This part holds one finger's drive together in a powered hand. Measure back from its mounting face and up from the screw's axis.

- Knuckle block, at 0: a 2.7 mm screw hole 8.1 mm up and a 2 mm dowel hole 12.4 mm up; nothing above 15 mm.
- Motor, 10.8 mm up: 12 x 28 mm, face at 43 mm, shaft pointing back 7.5 mm. Pilot 4 x 0.8 mm; two M1.6 threads 9 mm apart. A 10 x 8 mm encoder faces the block.
- Plunger, 6.95 mm, sliding on the screw's axis. A 1.5 mm cross pin, 15 mm back and 2.8 mm down, guides it. Its pull link, 4.7 mm wide and 3.5 mm high, can fold down at the tube's front end.
- Thrust bearing 9 x 4 mm, seated at 44.4 mm.
- Gear cover behind: 14 x 24.8 mm, bored 12.7 mm round the screw. Two M1.6 screws hold it, 5.4 mm to each side and 5.6 mm up. Idler pin 1.5 mm, 1.92 mm to the left, seen from behind, and 7.77 mm up.

The screw's thrust pushes the housing toward the block: 154 N in use, 370 N at worst. 800 a year.

The thrust runs on the screw's axis, but the block takes it at a lug that starts 4.3 mm higher. At 370 N that is at least 1.6 N m of bending where lug meets tube. A saddle 11 mm wide, in which the motor lies, leads it into the tube's sides, with a 1.5 mm radius at the lug's root, but only 0.8 mm across the middle, where the encoder's recess cuts in. I estimate 138 MPa there, so the A356 is aged to T6 (165 MPa) and the part needs a load test.

At 800 a year the shape suits investment casting; bores, seats and faces are then machined. The tube is 9 mm outside and 7 mm inside. The rear flange is 3.4 mm thick, and its 12.68 mm spigot centres the gear cover.

Only 1.2 mm is free between encoder and lug, so the motor cannot go in lengthwise. Its shaft drops through a 2.2 mm slot in the flange, and the motor is pushed back until its pilot seats.

The model, in FreeCAD:

```python
"""Drive housing."""

import math
import FreeCAD as App
import Part
from FreeCAD import Vector

PIN_D = 2
SMALL_PIN_D = 1.5
RUN = 0.1
BEARING_PLAY = 0.02
LEAD_IN = 0.3
PRESS = 0.02
PLUNGER_D, TUBE_D, TUBE_FRONT, CASE_W = 7, 9, -3, 14
FLANGE_FRONT, FLANGE_T, SEAT_DEEP, COVER_PILOT_L = -43, 3.4, 2, 0.8
LUG_L, LUG_TOP, LUG_SCREW, LUG_DOWEL = 5.8, 14.6, 8.1, 12.4
SADDLE_W, SADDLE_TOP, SADDLE_X, NECK_R, LIP_NOTCH = 11, 7.2, (-26, -4.3), 1.5, (3.5, 5.2)
GUIDE_AT = -15
GUIDE_FLAT = 2
GUIDE_BOSS = (3.8, 8.4)
MODULE = 0.3
PINION = (9, 0.3)
IDLER = (14, 0.2)
WHEEL = (39, 0)
CENTRES = 10.8
WHEEL_ROOM = 12.7
MOTOR_D = 12
MOTOR_L = 28
ENCODER_D = 10
MOTOR_PILOT = 4
PILOT_L = 0.8
MOTOR_PCD = 9
MOTOR_SLOT = 2.2
THRUST_D = 9
COVER_SCREWS = [(5.4, 5.6), (-5.4, 5.6)]
FLANGE_REAR = FLANGE_FRONT - FLANGE_T

XZ = App.Placement(Vector(0, 0, 0), App.Rotation(Vector(1, 0, 0), 90))
YZ = App.Placement(Vector(0, 0, 0), App.Rotation(Vector(1, 1, 1), 120))


def outline(*corners):
    """A flat outline through corners (u, v) or (u, v, radius)."""
    points = [Vector(c[0], c[1], 0) for c in corners]
    bends = []
    for i, (u, v, *radius) in enumerate(corners):
        p = points[i]
        if not radius:
            bends.append([p])
            continue
        r = radius[0]
        back = (points[i - 1] - p).normalize()
        ahead = (points[(i + 1) % len(points)] - p).normalize()
        half = back.getAngle(ahead) / 2
        inward = (back + ahead).normalize()
        reach = r / math.tan(half)
        bends.append([p + back * reach, p + inward * (r / math.sin(half) - r), p + ahead * reach])
    edges = []
    for i, bend in enumerate(bends):
        edges.append(Part.LineSegment(bends[i - 1][-1], bend[0]).toShape())
        if len(bend) == 3:
            edges.append(Part.Arc(*bend).toShape())
    return Part.Face(Part.Wire(edges))


def prism(face, plane, start, end):
    """A flat face on a plane, drawn out between two heights along the plane's normal."""
    solid = face.translated(Vector(0, 0, start)).extrude(Vector(0, 0, end - start))
    return solid.transformed(plane.toMatrix())


def across(face, y0, y1):
    """A side outline (x, z), drawn out from y0 to y1."""
    return prism(face, XZ, -y1, -y0)


def block(x0, x1, y0, y1, z0, z1):
    return Part.makeBox(x1 - x0, y1 - y0, z1 - z0, Vector(x0, y0, z0))


def rod(d, at, way, length):
    return Part.makeCylinder(d / 2, length, Vector(*at), Vector(*way))


def cross_hole(d, x, z, y0=-20, y1=20):
    return rod(d, (x, y0, z), (0, 1, 0), y1 - y0)


def long_hole(d, x0, x1, y=0, z=0):
    return rod(d, (min(x0, x1), y, z), (1, 0, 0), abs(x1 - x0))


def lead_in(d, at, way, edge=LEAD_IN):
    """The countersink at a bore's mouth."""
    return Part.makeCone(d / 2 + edge, d / 2 - RUN, edge + RUN, Vector(*at), Vector(*way))


def pin_hole(d, x, z, mouth, edge=LEAD_IN):
    """A reamed cross hole whose pin enters at y = mouth."""
    return [cross_hole(d, x, z), lead_in(d, (x, mouth, z), (0, -1, 0), edge)]


def case_outline():
    r = CASE_W / 2
    return Part.Face(Part.Wire([
        Part.Arc(Vector(-r, 0, 0), Vector(0, -r, 0), Vector(r, 0, 0)).toShape(),
        Part.LineSegment(Vector(r, 0, 0), Vector(r, CENTRES, 0)).toShape(),
        Part.Arc(Vector(r, CENTRES, 0), Vector(0, CENTRES + r, 0), Vector(-r, CENTRES, 0)).toShape(),
        Part.LineSegment(Vector(-r, CENTRES, 0), Vector(-r, 0, 0)).toShape(),
    ]))


def cover_pilot():
    """The spigot on the flange that centres the gear cover, and with it the screw's rear bearing."""
    d, straight = WHEEL_ROOM - BEARING_PLAY, COVER_PILOT_L - LEAD_IN
    tip = Part.makeCone(d / 2, d / 2 - LEAD_IN, LEAD_IN, Vector(FLANGE_REAR - straight, 0, 0), Vector(-1, 0, 0))
    return [rod(d, (FLANGE_REAR, 0, 0), (-1, 0, 0), straight), tip]


def mesh_distance(first, second):
    """The centre distance of two gears with their profile shifts."""
    count, cut = first[0] + second[0], math.radians(20)
    angle, involute = cut, math.tan(cut) - cut + 2 * math.tan(cut) * (first[1] + second[1]) / count
    for _ in range(8):
        angle -= (math.tan(angle) - angle - involute) / math.tan(angle) ** 2
    return MODULE * count / 2 * math.cos(cut) / math.cos(angle)


def idler_at():
    """The idler's axis (y, z), in mesh with the wheel on the screw and with the pinion above it."""
    to_wheel, to_pinion = mesh_distance(IDLER, WHEEL), mesh_distance(IDLER, PINION)
    z = (to_wheel ** 2 - to_pinion ** 2 + CENTRES ** 2) / (2 * CENTRES)
    return math.sqrt(to_wheel ** 2 - z * z), z


def motor_seat(rear, encoder):
    """The room for the motor and its encoder, from the saddle's rear to the lug."""
    motor_d, encoder_d = MOTOR_D + 0.5, ENCODER_D + 0.5
    front = long_hole(encoder_d, encoder + 1, -LUG_L, 0, CENTRES)
    front = front.makeFillet(0.8, [e for e in front.Edges if abs(e.CenterOfMass.x + LUG_L) < 1e-4])
    step = Part.makeCone(motor_d / 2, encoder_d / 2, 1, Vector(encoder, 0, CENTRES), Vector(1, 0, 0))
    return [long_hole(motor_d, rear, encoder, 0, CENTRES), step, front]


def housing_casting():
    """The screw pulls 4.3 mm under the lug's foot. A saddle, in which the motor lies, leads that moment from the lug into the tube's sides."""
    half, foot, wide, (rear, front) = TUBE_D / 2 - RUN, TUBE_D / 2 - 0.2, SADDLE_W / 2, SADDLE_X
    encoder, high = FLANGE_FRONT + MOTOR_L + PILOT_L + 0.4, SADDLE_TOP + NECK_R + 1.5
    part = prism(outline((-half, -0.9), (half, -0.9), (wide, 2, 4), (wide, high), (half, high + 1), (-half, high + 1), (-wide, high), (-wide, 2, 4)), YZ, rear, front)
    part = part.fuse(prism(outline((-half, -0.9), (half, -0.9), (half, LUG_TOP, 3), (-half, LUG_TOP, 3)), YZ, -LUG_L, 0))
    part = part.cut(across(outline((rear, -1), (encoder, SADDLE_TOP, 6), (-LUG_L, SADDLE_TOP, NECK_R), (-LUG_L, 20), (rear, 20)), -9, 9))
    for room in motor_seat(rear, encoder):
        part = part.cut(room)
    part = part.fuse(long_hole(TUBE_D, FLANGE_FRONT, TUBE_FRONT))
    part = part.cut(across(outline((TUBE_FRONT, -6), (2, -6), (2, foot), (TUBE_FRONT, foot, NECK_R)), -6, 6))
    part = part.fuse(prism(case_outline(), YZ, FLANGE_REAR, FLANGE_FRONT))
    for piece in cover_pilot():
        part = part.fuse(piece)
    part = part.fuse(cross_hole(GUIDE_BOSS[0], GUIDE_AT, guide_pin_z(), -GUIDE_BOSS[1] / 2, GUIDE_BOSS[1] / 2))
    return part.removeSplitter()


def guide_pin_z():
    return -GUIDE_FLAT - SMALL_PIN_D / 2 - 0.05


y, z = idler_at()
cuts = [long_hole(PLUNGER_D, FLANGE_REAR, 1), long_hole(THRUST_D + BEARING_PLAY, FLANGE_REAR - COVER_PILOT_L, FLANGE_REAR + SEAT_DEEP)]
cuts += [lead_in(THRUST_D + BEARING_PLAY, (FLANGE_REAR - COVER_PILOT_L, 0, 0), (1, 0, 0))]
cuts += [block(TUBE_FRONT - LIP_NOTCH[0], 0, -LIP_NOTCH[1] / 2, LIP_NOTCH[1] / 2, -6, 0)]  # room in the tube's lower lip for the pull link when it folds
# a keyhole: the motor's shaft passes the slot, and its pilot is then pushed back into the reamed seat
cuts += [long_hole(MOTOR_PILOT + BEARING_PLAY, FLANGE_REAR, FLANGE_FRONT, 0, CENTRES), block(FLANGE_REAR, FLANGE_FRONT, -MOTOR_SLOT / 2, MOTOR_SLOT / 2, CENTRES, 20)]
cuts += [long_hole(SMALL_PIN_D - PRESS, FLANGE_REAR, FLANGE_FRONT, y, z), lead_in(SMALL_PIN_D - PRESS, (FLANGE_REAR, y, z), (1, 0, 0), 0.2)]
for y in (MOTOR_PCD / 2, -MOTOR_PCD / 2):
    cuts += [long_hole(1.8, FLANGE_REAR, FLANGE_FRONT, y, CENTRES), long_hole(3.2, FLANGE_REAR, FLANGE_REAR + 1.7, y, CENTRES)]
cuts += [long_hole(1.6, FLANGE_REAR, FLANGE_FRONT, y, z) for y, z in COVER_SCREWS]
cuts += [long_hole(2.5, -LUG_L, 0, 0, LUG_SCREW), long_hole(PIN_D - PRESS, -LUG_L, 0, 0, LUG_DOWEL), lead_in(PIN_D - PRESS, (0, 0, LUG_DOWEL), (-1, 0, 0))]
cuts += pin_hole(SMALL_PIN_D - PRESS, GUIDE_AT, guide_pin_z(), GUIDE_BOSS[1] / 2)

part = housing_casting()
for tool in cuts:
    part = part.cut(tool)

result = part.removeSplitter()
Part.show(result)
```
